This is the visible white forearm of a serving robot whose arms do not move. A 22.2 mm steel tube along its axis carries most of the tray's load. The forearm takes up to about 50 N from a rubber buffer under the tray, 115 mm from the elbow's shoulder, and the odd knock from a chair.

It is held between two printed shells, an elbow ball and a hand. Each has a round socket of 44.95 mm bore, ending in a flat shoulder whose opening is 40.45 mm. The two shoulders face each other 266 mm apart on one straight, level axis. The hand's socket is 12 mm deep.

A 3 mm sensor lead runs beside the steel tube, with its outer side up to 18.5 mm from the axis. Food splashes and wiping with mild cleaner are normal. We need 240 a year.

The buffer's 50 N bends the forearm with only about 1 MPa, so a plain plastic tube does the job. ABS tube can be sawn square, painted white and bonded, and it needs no tool.

The outside is 44.45 mm, leaving 0.25 mm all round in the sockets for adhesive. The wall is 2 mm, so the 40.45 mm bore lines up with the openings in the socket shoulders. There is no step for the lead to catch on, and it has 1.7 mm to spare. The tube's whole end face bears on each shoulder.

Sawn to 266.2 mm, the sleeve sets the distance between elbow and hand by itself. It has no holes or other features, so either end can go first and one piece fits both arms.

The model, in FreeCAD:

```python
"""Forearm."""

import math
import FreeCAD as App
import Part
from FreeCAD import Vector

SHOULDER_Y = 5
SHOULDER_Z = 995
ARM_LEAN = 41
UPPER_ARM = 149
FORE_D = 44.45
SLEEVE_WALL = 2
FORE_SEAT = 17
HAND_Y = -468
WRIST_SEAT = 92
ARM_WAY = Vector(0, -math.sin(math.radians(ARM_LEAN)), -math.cos(math.radians(ARM_LEAN)))
ELBOW_AT = Vector(0, SHOULDER_Y, SHOULDER_Z) + ARM_WAY * UPPER_ARM
FORE_SLEEVE = ELBOW_AT.y - FORE_SEAT - HAND_Y - WRIST_SEAT
d = FORE_D
wall = SLEEVE_WALL
length = FORE_SLEEVE

piece = Part.makeCylinder(d / 2, length).cut(Part.makeCylinder(d / 2 - wall, length))

result = piece
Part.show(result)
```
